Weather cap on a drone's parachute canister. It must stay on in flight and be thrown off when the parachute fires.

Datum: the canister's top face, on its axis.

- Canister: 90 mm diameter, with a rim 91.4 mm in diameter over the top 2 mm.
- The cap stands in a 97.4 mm hole in a domed lid, 1.2 mm thick, and continues the dome's surface. The dome peaks 27.6 mm above the datum and falls towards the nose, 68 mm ahead.
- The lid is lifted off over the cap, so the two must not touch.
- Two 3 mm cords leave the canister's side 13 mm below the datum and must stay free.
- It must let go at 10 to 40 N of upward push. Wind suction is about 2 N.
- Rain; 100 a year.

The whole part is a snap that has to let go at a low, repeatable force. It is printed in PA12, which is tough enough to flex and needs no tool for the undercuts.

Three lugs, each 16 mm wide, hold it. Each has a ledge that rests on the canister's top and a bead that hooks 0.6 mm under the rim. The bead's back slopes at 45 degrees, so an upward push wedges it outward instead of locking it. I estimate release at about 20 N, to be tested.

The skirt is 1.2 mm thick, 95 mm outside and 92.6 mm in bore. When the lugs are forced out, the ring between them moves in, and the 0.6 mm gap to the rim gives it room. Without that gap the cap would jam. The skirt ends 5 mm below the canister's top, well above the cords. The 95 mm outside leaves 1.2 mm to the lid all round.

CAD program (CadQuery, mm):

```python
"""Parachute cap. Three lugs hold it, each a ledge and a bead with a 45 degree back. When the parachute fires, the thin skirt springs out at them and lets go at about 20 N.
The origin is on the canister's axis, 6.4 below its top face; +X points to the nose."""

import math
import cadquery as cq

POD_REAR = -143
POD_FRONT = 178
POD_W = 236
POD_T = 1.4
POD_REAR_R = 25
POD_FRONT_R = 58
POD_SEAM = 161
GASKET_T, GASKET_SQUEEZE, LID_T = 3, 1, 1.2
LID_Z, LID_H, LID_INSETS = POD_SEAM + GASKET_T - GASKET_SQUEEZE, 34, (16, 26, 58)  # rear, side, front
CHUTE_X = 110
CHUTE_D = 90
CHUTE_H = 168
CHUTE_RIM = (0.7, 2)
CAP_LUGS, CAP_LUG_W, CAP_ROOM = 3, 16, 0.6  # between its lugs the skirt has room to flatten


def pod_plan(rear, side, front, z=0):
    """The pod's outline at z, drawn in by these amounts."""
    x0, x1, y = POD_REAR + rear, POD_FRONT - front, POD_W / 2 - side
    r0, r1 = max(POD_REAR_R - rear, 5), POD_FRONT_R - side
    return (
        cq.Workplane("XY", origin=(0, 0, z))
        .moveTo(x0 + r0, -y)
        .lineTo(x1 - r1, -y)
        .tangentArcPoint((r1, r1))
        .lineTo(x1, y - r1)
        .tangentArcPoint((-r1, r1))
        .lineTo(x0 + r0, y)
        .tangentArcPoint((-r0, -r0))
        .lineTo(x0, r0 - y)
        .tangentArcPoint((r0, -r0))
        .close()
        .val()
    )


def lid_skin(t):
    rows = [(1 - math.cos(math.radians(a)), math.sin(math.radians(a)) / math.sin(math.radians(80))) for a in range(0, 81, 10)]
    plans = [pod_plan(*[t + (a - t) * f for a in LID_INSETS], z=(LID_H - t) * g) for f, g in rows]
    return cq.Workplane(obj=cq.Solid.makeLoft(plans))


CAP_BORE = CHUTE_D + 2 * (CHUTE_RIM[0] + CAP_ROOM)
CAP_D = CAP_BORE + 2 * LID_T

top, r, bore = POD_T + CHUTE_H - LID_Z, CHUTE_D / 2, CAP_BORE / 2
low, seat, bead = top - 5, r + CHUTE_RIM[0] + 0.1, top - CHUTE_RIM[1]

room = (
    cq.Workplane("XY", origin=(0, 0, low))
    .circle(CAP_BORE / 2)
    .extrude(2 * LID_H)
    .intersect(lid_skin(LID_T).translate((-CHUTE_X, 0, 0)))
)

lugs = (
    cq.Workplane("XZ")
    .polyline([(bore + 0.5, low), (bore, low), (r + 0.1, bead - 1), (r + 0.1, bead - CHUTE_RIM[0]), (seat, bead), (seat, top), (r - 1, top), (r - 1, top + 1.5),
               (bore, top + 4), (bore + 0.5, top + 4)])
    .close()
    .revolve(360, (0, 0, 0), (0, 1, 0))
    .intersect(cq.Workplane("XY").polarArray(r, 60, 360, CAP_LUGS).rect(10, CAP_LUG_W).extrude(LID_H))
)

result = (
    cq.Workplane("XY", origin=(0, 0, low))
    .circle(CAP_D / 2)
    .extrude(LID_H)
    .intersect(lid_skin(0).translate((-CHUTE_X, 0, 0)))
    .cut(room)
    .union(lugs)
)
```
